Two of these hold up the nose of a 96 g quadcopter, one under each front arm. Put the origin on the pivot, x outboard and y up. The ground is at y −24.7 and the arm's flat underside at y 1.9.

A 1.4 mm screw is the pivot, in a fork with a 2.8 mm gap. By hand the leg folds 94° inboard, into a slot 3.3 mm wide that ends 25.3 mm from the pivot. A springy nose on one cheek of the fork, 0.35 mm proud, x 6.9 to 8.5 and y −0.9 to 0.8, should click into the open leg. That cheek is ABS, 1.3 mm thick and 4.6 mm high, and is on opposite faces for left and right.

Weight must not fold the leg. Allow for 3 N down and 1 N sideways at the foot. We use 400,000 a year.

A flat leg can be injection moulded in ABS with a plain open-and-shut mould, pivot hole included. It is 2.8 mm thick to fill the fork, 6.8 mm wide at the foot and 7.4 at the top. At the foot, 1 N sideways gives about 25 N mm at the fork, or roughly 3 MPa, which ABS carries easily.

The top outboard edge is a shoulder, 0.04 mm under the arm, and is the stop. The leg leans 10°, which puts the middle of its foot 0.15 mm outboard of the pivot. Weight then presses the shoulder on its stop, though by a small lever: 3 N gives only 0.4 N mm. 1 N inboard at the foot folds the leg with 25 N mm, so the click has to hold nearly all of that. Bending the cheek 0.35 mm, over the 7.7 mm from pivot to nose, takes about 4.5 N. The nose's upper flank is 0.4 mm high, so it gives way at about 3.9 N, or 30 N mm, before friction. That holds, but with little to spare: try it on the first mouldings.

A 0.45 mm notch takes the springy nose. There is one in each face, so the same leg serves left and right from one mould. The foot's corners are rounded by 0.8 mm.

The part in build123d (millimetres):

```python
"""Leg. Flat in XY about its pivot, as it stands; its shoulder stops against the arm's underside, and has a notch in each face for the springy nose of the fork's cheek (the jaw)."""

import math
from build123d import *

DRAFT = 1.0
STOP_GAP = 0.04
CLEAR = 1.6
FRONT = dict(hinge=(20.5, -27.5), sweep=-35, fold=123.6, relief=1, z=26.6, rise=0, hand=1, exit=232, blades=134, park=0, packed=(90, 90), spin=-1)
LEG_X, LEG_LEAN, LEG_T = 2, 10, 2.8
LEG_TOP_W, LEG_FOOT_W = 7.4, 6.8
LEG_PIVOT = (-2.5, -1.9)  # inboard of the foot's middle: the leg stands past centre, and weight presses it on its stop
JAW_X = (-6.5, 6)
JAW_Z = -2.8
JAW_NOSE, JAW_NOSE_L, JAW_NOSE_Z = 0.35, 1.6, (-1.1, -1.5, -1.9)  # its root, and the two edges of its crest


def tan(degrees):
    return math.tan(math.radians(degrees))


def rectangle(x0, x1, y0, y1):
    return [(x0, y0), (x1, y0), (x1, y1), (x0, y1)]


def inset(outline, by):
    """The outline with each side moved inward; by is one distance, or one for each side."""
    by = by if isinstance(by, list) else [by] * len(outline)
    sides = list(zip(outline, outline[1:] + outline[:1]))
    turn = math.copysign(1, sum(a[0] * b[1] - b[0] * a[1] for a, b in sides))
    lines = []
    for (a, b), step in zip(sides, by):
        nx, ny = turn * (a[1] - b[1]) / math.dist(a, b), turn * (b[0] - a[0]) / math.dist(a, b)
        lines.append((nx, ny, nx * a[0] + ny * a[1] + step))
    return [((c * e - b * f) / (a * e - b * d), (a * f - c * d) / (a * e - b * d)) for (a, b, c), (d, e, f) in zip(lines[-1:] + lines[:-1], lines)]


def drafted(outline, z0, z1, lean=DRAFT, by=0, at=None):
    """A prism that narrows from z0 toward z1. It has the outline, moved in by `by`, at height `at` (z0 if left out)."""
    leans = lean if isinstance(lean, list) else [lean] * len(outline)
    way, at = math.copysign(1, z1 - z0), z0 if at is None else at
    rims = [[Vector(x, y, z) for x, y in inset(outline, [by + way * (z - at) * tan(a) for a in leans])] for z in (z0, z1)]
    sides = [(rims[0][k - 1], rims[0][k], rims[1][k], rims[1][k - 1]) for k in range(len(outline))]
    return Solid(Shell([Face(Wire.make_polygon(corners)) for corners in rims + sides])).fix()


def across_y(profile, y0=-60, y1=60):
    """A profile (x, z), drawn through from y0 to y1."""
    return Solid.extrude(Face(Wire.make_polygon([(x, y0, z) for x, z in profile])), (0, y1 - y0, 0))


height, top = FRONT["z"] + LEG_PIVOT[1], -LEG_PIVOT[1] - STOP_GAP
middle = lambda y: LEG_X - LEG_PIVOT[0] + y * tan(LEG_LEAN)
end, (root, crest, _) = JAW_X[1] - LEG_PIVOT[0], JAW_NOSE_Z
with BuildPart() as leg:
    with BuildSketch():
        Polygon((middle(-height) - LEG_FOOT_W / 2, -height), (middle(-height) + LEG_FOOT_W / 2, -height), (middle(top) + LEG_TOP_W / 2, top),
                (0, top), (0, 0), (middle(-1.5) - LEG_TOP_W / 2, -1.5), align=None)
        fillet(vertices().group_by(Axis.Y)[0], 0.8)
    extrude(amount=LEG_T / 2, both=True)
    chamfer(leg.edges().filter_by(lambda e: e.length > 15), 0.5)
    add(across_y(rectangle(end - 2.8, end + 0.1, -LEG_T / 2, LEG_T / 2), -1.7, top))
    Cylinder(top, LEG_T)  # the eye
    Hole(CLEAR / 2 - 0.05)
    flank = math.degrees(math.atan2(root - crest, JAW_NOSE))
    notch = drafted(rectangle(end - JAW_NOSE_L - 0.3, end + 1, JAW_Z - LEG_PIVOT[1] - 0.1, root - LEG_PIVOT[1] + STOP_GAP), LEG_T / 2 + 0.1, LEG_T / 2 - JAW_NOSE - 0.1, [flank, 0, flank, 5], at=LEG_T / 2)
    add([notch, notch.mirror(Plane.XY)], mode=Mode.SUBTRACT)

result = leg.part
```
